A household oven heated by wood needs a tray for bread, cakes and roasts.

- Clear width between the oven's walls is 391.4 mm; the door opening is 389.8 mm wide.
- A ledge on each wall reaches 17 mm inwards. A second ledge 4 mm above it keeps the tray from tipping when it is pulled out. The next pair of ledges is 60 mm higher.
- Clear depth is 345 mm.
- Load: 4 kg of food, spread out.
- Up to 250 °C, with fat, acid juices, washing-up and scrapers.
- One per stove, 2,000 a year.

The tray hangs by its rim, so the rim must be flat and thin enough to run in a 4 mm slot. A rolled edge would take up that room.

I draw it from 0.8 mm DC01EK, the enamelling grade, trim it and enamel it. Plain DC01 can give off hydrogen after firing, which throws chips of enamel into the food. Drawing gives a hollow with no seams or sharp corners for fat to sit in, and the volume carries a simple tool.

Outside it is 384 × 310 mm. That leaves about 3 mm a side in the door opening and 35 mm of spare depth. The rim is 18 mm wide and laps each ledge by 13 mm when centred.

The hollow is 20 mm deep. Its walls slope by 20°, its corners start at 30 mm radius, and the bottom edge is rounded by 6 mm outside. These shapes let the sheet flow without tearing, let the tray leave the tool, and keep the enamel from thinning at an edge.

The model, in OpenSCAD:

```openscad
// Baking tray.

$fn = 96;

THIN = 0.8;
TRAY_W = 384;
TRAY_L = 310;
TRAY_H = 20;
TRAY_RIM = 18;

CORNER = 30;
DRAFT = 20;
STEPS = 16; // facets along each fillet
eps = 0.01;

// centres of the hollow's corners
corner_x = TRAY_W / 2 - TRAY_RIM - CORNER;
corner_y = TRAY_L / 2 - TRAY_RIM - CORNER;

function arc(x, z, r, from, to) =
    [for (i = [0:STEPS]) let (a = from + (to - from) * i / STEPS) [x + r * cos(a), z + r * sin(a)]];

// The hollow's side from floor to mouth, as [distance from the corner's axis, z].
function side(inset) =
    let (
        wall = inset * tan(35),
        floor_r = 6 - inset,
        floor_z = inset - TRAY_H + floor_r,
        floor_x = CORNER - wall + (floor_z - inset) * tan(DRAFT) - floor_r / cos(DRAFT),
        // the mouth of the hollow, inside the rim
        mouth_r = 4 + inset,
        mouth_z = inset - mouth_r,
        mouth_x = CORNER - wall + (mouth_z - inset) * tan(DRAFT) + mouth_r / cos(DRAFT)
    )
    concat(
        arc(floor_x, floor_z, floor_r, -90, -DRAFT),
        arc(mouth_x, mouth_z, mouth_r, 180 - DRAFT, 90),
        [[mouth_x, inset + eps]]
    );

// A rounded rectangle raised from z0 to z1.
module slab(w, h, r, z0, z1) {
    translate([0, 0, z0])
        linear_extrude(z1 - z0)
            offset(r = r)
                square([w - 2 * r, h - 2 * r], center = true);
}

// The full section of the hollow, with its corner axes at -c and c.
module section(points, c) {
    n = len(points);
    polygon(concat(
        [for (p = points) [c + p[0], p[1]]],
        [for (i = [n - 1:-1:0]) [-c - points[i][0], points[i][1]]]
    ));
}

// The tray's hollow, hanging from z = 0: its outside at inset 0, its inside at one thickness.
module tray_form(inset) {
    points = side(inset);
    top = points[len(points) - 1][1];
    bottom = points[0][1];

    rotate([90, 0, 0])
        linear_extrude(2 * corner_y, center = true)
            section(points, corner_x);
    rotate([90, 0, 90])
        linear_extrude(2 * corner_x, center = true)
            section(points, corner_y);
    for (x = [-corner_x, corner_x], y = [-corner_y, corner_y])
        translate([x, y, 0])
            rotate_extrude()
                polygon(concat([[0, top], [0, bottom]], points));
}

module tray() {
    difference() {
        union() {
            slab(TRAY_W, TRAY_L, CORNER, 0, THIN);
            tray_form(0);
        }
        tray_form(THIN);
    }
}

tray();
```
